Background: a pool cleaner's owner undoes this nut by hand, often wet, to draw out the drive cartridge. In use a pipe turns inside it. Zero is the collar's outer face, positive outward.

Requirements:
- Collar thread: pitch 4 mm, right-hand, root 50.1 mm, crest 47 mm, just under one turn centred between −7 and −3 mm. The collar's bore is about 50 mm, its face 54 mm across.
- A bushing is pressed in from the inner end: 39.65 mm across at +0.5 mm, narrowing 0.55° a side to +23.3 mm, with a 42 mm shoulder from −2 to +0.5 mm.
- A washer 41.6 mm across and the pipe's flange turn below the shoulder.
- Ribs on the pipe end at −12 mm; a turning sleeve begins at +23.7 mm.
- The shoulder pushes outward with 60 N.
- Full sun, chlorine.
- Yearly need: 20,000.

Wet fingers need something to push against, so the grip flares from a 43 mm waist to 48 mm and carries eight rounded ribs that stand 1.4 mm proud of the waist.

The nut is 34 mm long, from −10.5 to +23.5 mm, which keeps it clear of the pipe's ribs and the sleeve. A 52 mm flange seats on the collar and stops the thread from being driven further. The thread is 49.6 mm across with 1.5 turns, so when tight it covers the collar's single turn.

Inside, the bore steps from 42.4 to 39.6 mm. The bushing presses into the smaller bore with 0.05 mm of interference, and its shoulder bears on the step, so the 60 N doesn't rely on the press fit.

ASA takes the sun. In the injection mould two halves form the outside thread and the ribs, and one stepped core draws out of the bore, so nothing has to unscrew.

CAD program (FreeCAD, mm):

```python
"""Hand nut. Z points outward from its inner end; the collar's outer face, the brief's zero, lies at z = 10.5.

The heights among the constants count along the pipe, where that face is at COLLAR_TO and the inner end at NUT_FROM.
"""

import math
import FreeCAD as App
import Part
from FreeCAD import Vector

LEAD = 0.6
CORE_DRAFT = 0.55
FACE_DRAFT = 4  # on the faces of flanges that leave a split mould sideways
THREAD_PITCH, FLANK_ANGLE, BACKLASH, CREST_CROWN = 4, 30, 0.5, 0.06
HAND_BOLT, HAND_NUT, HAND_THREAD_S, HAND_TURNS = (46.6, 49.6), (50.1, 47), 276.7, 1.5
COLLAR_TO = 285.5
NUT_FROM = 275
NUT_FLANGE_D, NUT_WAIST_D, NUT_WAIST_S, NUT_D, NUT_TO = 52, 43, 291, 48, 309
NUT_RIBS, NUT_RIB_R, NUT_RIB_H = 8, 5, 1.4
NUT_BELL_D, NUT_STEP_S, NUT_BORE = 42.4, 286, 39.6


def slope(degrees):
    return math.tan(math.radians(degrees))


def coned(s, start, *diameters):
    """Corners on a flange's face that rises outward from the height s at the diameter start."""
    return [(d, s + (d - start) / 2 * slope(FACE_DRAFT)) for d in diameters]


def half_section(*corners, datum=0):
    """The face to revolve about Z, from (diameter, height) corners; the height datum becomes z = 0."""
    points = [Vector(d / 2, 0, z - datum) for d, z in corners]
    return Part.Face(Part.makePolygon(points + points[:1]))


def drafted(d, length):
    """The diameter of a core after this length."""
    return d - 2 * length * slope(CORE_DRAFT)


def thread(form, mate, start, turns):
    """A right-hand thread that rises from the height start on +X. form and mate: the root and crest diameters of this and the other thread."""
    (root, crest), middle = form, (form[1] + mate[1]) / 2
    way = math.copysign(1, crest - root)
    flanks = [(d, (THREAD_PITCH - BACKLASH) / 4 + way * (middle - d) / 2 * slope(FLANK_ANGLE)) for d in (root - way * LEAD, crest - way * 2 * CREST_CROWN)]
    section = half_section(*((d, start - half) for d, half in flanks), (crest, start), *((d, start + half) for d, half in flanks[::-1]))
    count = math.ceil(2 * turns)
    rise = THREAD_PITCH * turns / count
    helix = Part.makeHelix(THREAD_PITCH, rise, root / 2)
    helix.translate(Vector(0, 0, start))
    length = Part.Wire(helix.Edges).makePipeShell([section.OuterWire], True, True)
    return [length.rotated(Vector(0, 0, 0), Vector(0, 0, 1), k * 360 * rise / THREAD_PITCH).translated(Vector(0, 0, k * rise)) for k in range(count)]


flange_top, root = COLLAR_TO + 2.2, HAND_BOLT[0]
flange = [*coned(COLLAR_TO, HAND_NUT[0] + 0.2 + LEAD, root, NUT_FLANGE_D), (NUT_FLANGE_D, flange_top - LEAD), (NUT_FLANGE_D - 2, flange_top)]
grip = [(NUT_WAIST_D + 2, NUT_WAIST_S - 2), (NUT_WAIST_D, NUT_WAIST_S + 1), (NUT_D, NUT_TO - 3), (NUT_D, NUT_TO - 0.4), (NUT_D - 0.8, NUT_TO)]
bore = [(drafted(NUT_BORE, NUT_TO - NUT_STEP_S), NUT_TO), (NUT_BORE, NUT_STEP_S + LEAD), (NUT_BORE + LEAD, NUT_STEP_S), (NUT_BELL_D, NUT_STEP_S)]
section = half_section((NUT_BELL_D + 0.25, NUT_FROM), (root - LEAD, NUT_FROM), (root, NUT_FROM + LEAD / 2), *flange, *grip, *bore, datum=NUT_FROM)
nut = section.revolve(Vector(0, 0, 0), Vector(0, 0, 1), 360)
nut = nut.fuse(thread(HAND_BOLT, HAND_NUT, HAND_THREAD_S - NUT_FROM, HAND_TURNS)).removeSplitter()

# finger ribs that run out into the cone
rib_from, rib_length = flange_top - 1 - NUT_FROM, NUT_TO - flange_top - 4
rib = Part.makeCylinder(NUT_RIB_R, rib_length, Vector(-(NUT_WAIST_D / 2 + NUT_RIB_H - NUT_RIB_R), 0, rib_from))
rib = rib.cut(Part.makeCylinder(NUT_BORE / 2 + 1, rib_length + 2, Vector(0, 0, rib_from - 1)))
ribs = [rib.rotated(Vector(0, 0, 0), Vector(0, 0, 1), k * 360 / NUT_RIBS) for k in range(NUT_RIBS)]
nut = nut.fuse(ribs).removeSplitter()

result = nut
Part.show(result)
```
